Hot air at 200 °C, and 240 °C in a fault, circulates inside a painted hood. Design the skin that keeps it in: roof, sides and partial floors. Datum: hood centre at deck height.

The hood's inner faces are at x = ±226, z = 258 and y = ±254.5. Leave at least 20 mm for insulation on every side, also between floors and deck. Separate plates close the ends, inner faces at y = ±229.5.

Inside stands a chamber 205 wide and 148 high. Beside it, on each side, hangs a bank of heaters that reaches 90 mm in from the wall, on M4 studs at y = ±199.5, z = 108 and 156. Air must be free to fall between x = ±126.

It hangs from M5 standoffs ending at z = 235, at (±70, ±110). Through the roof pass a 12 mm shaft at the centre, 20 mm conduits at (±160, -156) and 4 mm probes at (108, -10) and (108, 40). 300 a year.

A wall at 240 °C leaves a heat-resistant paint almost no margin, so I use bare 304 stainless, 1 mm thick, laser-cut and folded from one blank.

The outside is 404 mm wide and its top is at z = 235, which leaves 24 mm at the sides and 23 mm above for insulation. Shoulders of 25 × 25 mm follow the usual path of the air from roof to sides. Each side duct is 98.5 mm wide beside the chamber, enough for the 90 mm heater bank.

The floors lie at z = 23, over their own insulation, and stop at x = ±126 so that air can fall between them.

The liner is 459 mm long. Of the hood's steel it touches only the standoffs, so its ends are free to grow: about 1.4 mm in length when 180 K hotter. The hangers are 130 mm from the centre, where the sheet moves 0.40 mm, and 0.49 mm at 240 °C. The usual 5.5 mm holes would leave the M5 screws only 0.25 mm each way, so these four are 6 mm, which gives 0.5 mm: 0.1 mm to spare at 200 °C, and just enough in a fault.

Roof holes are 6 mm for the hangers, 18 mm for the shaft, 22 mm for the conduits and 6 mm for the probes. Eight 4 mm holes in the sides take self-clinching studs, so no screw heads stand outside in the insulation.

CAD program (FreeCAD, mm):

```python
"""Liner. Roof, walls and floors of the duct"""

import FreeCAD as App
import Part
from FreeCAD import Vector

BRIGHT = 1
PANEL = 1.5
HANGER_HOLE = 6  # for M5, with room for the hot roof to grow
PAN_X = 128
HOOD_L = 512
HOOD_IN = HOOD_L / 2 - PANEL
WOOL, WOOL_L, WOOL_SQUEEZE = 12, 2 * HOOD_IN, 1  # two layers all round the duct
LINER_X, LINER_H, LINER_SHOULDER, LINER_L = 202, 235, 25, WOOL_L - 2 * (2 * WOOL + BRIGHT)
DUCT_FLOOR = 2 * WOOL - WOOL_SQUEEZE
LINER_SCREWS = [(x, y) for x in (-70, 70) for y in (-110, 110)]
HEATER_Z = 132
HEATER_L = 370
HEATER_GROW = 5
HEATER_Y, HEATER_STUD = (HEATER_L + HEATER_GROW) / 2, (12, 24)
FAN_SHAFT = 12
PROBES = [(108, -10), (108, 40)]
BOX_Y = -156
POST_X = 160
CONDUITS = [(-POST_X, 0), (POST_X, 0)]
CONDUIT_NECK = 20


def both_sides(half):
    """A symmetric run of points from its left half."""
    return [*half, *[(-x, y) for x, y in reversed(half)]]


LINER_CORNER = [(-LINER_X, LINER_H - LINER_SHOULDER), (LINER_SHOULDER - LINER_X, LINER_H)]
ROOF_CONDUITS = [(x, BOX_Y + y) for x, y in CONDUITS]


def roof_holes(probe, hanger, play):
    """What passes through shell, wool and liner alike"""
    holes = [(0, 0, FAN_SHAFT / 2 + 3)]
    holes += [(x, y, (CONDUIT_NECK + play) / 2) for x, y in ROOF_CONDUITS]
    holes += [(x, y, probe / 2) for x, y in PROBES]
    holes += [(x, y, hanger / 2) for x, y in LINER_SCREWS]
    return holes


# a closed tube with bent corners, open at both ends
points = [
    Vector(x, -LINER_L / 2, z)
    for x, z in both_sides([(-LINER_X, DUCT_FLOOR), *LINER_CORNER])
]
profile = Part.Face(Part.makePolygon([*points, points[0]]))
liner = profile.extrude(Vector(0, LINER_L, 0))
bends = [e for e in liner.Edges if e.BoundBox.YLength > LINER_L / 2]
liner = liner.makeFillet(2 * BRIGHT, bends).Solids[0]
ends = [f for f in liner.Faces if f.BoundBox.YLength < LINER_L / 2]
liner = liner.makeThickness(ends, -BRIGHT, 1e-4, True)

# the gap between the two floors
gap_x = PAN_X - 2 * BRIGHT
gap = Part.makeBox(
    2 * gap_x, LINER_L + 2, 4 * BRIGHT,
    Vector(-gap_x, -LINER_L / 2 - 1, DUCT_FLOOR - 2 * BRIGHT),
)

roof = [
    Part.makeCylinder(r, 3 * BRIGHT, Vector(x, y, LINER_H - 2 * BRIGHT))
    for x, y, r in roof_holes(6, HANGER_HOLE, 2)
]

# self-clinching studs M4
studs = [
    Part.makeCylinder(4 / 2, 2 * (LINER_X + 1), Vector(-LINER_X - 1, y, HEATER_Z + z), Vector(1, 0, 0))
    for y in (-HEATER_Y - HEATER_STUD[0], HEATER_Y + HEATER_STUD[0])
    for z in (-HEATER_STUD[1], HEATER_STUD[1])
]

result = liner.cut([gap, *roof, *studs]).removeSplitter()
Part.show(result)
```
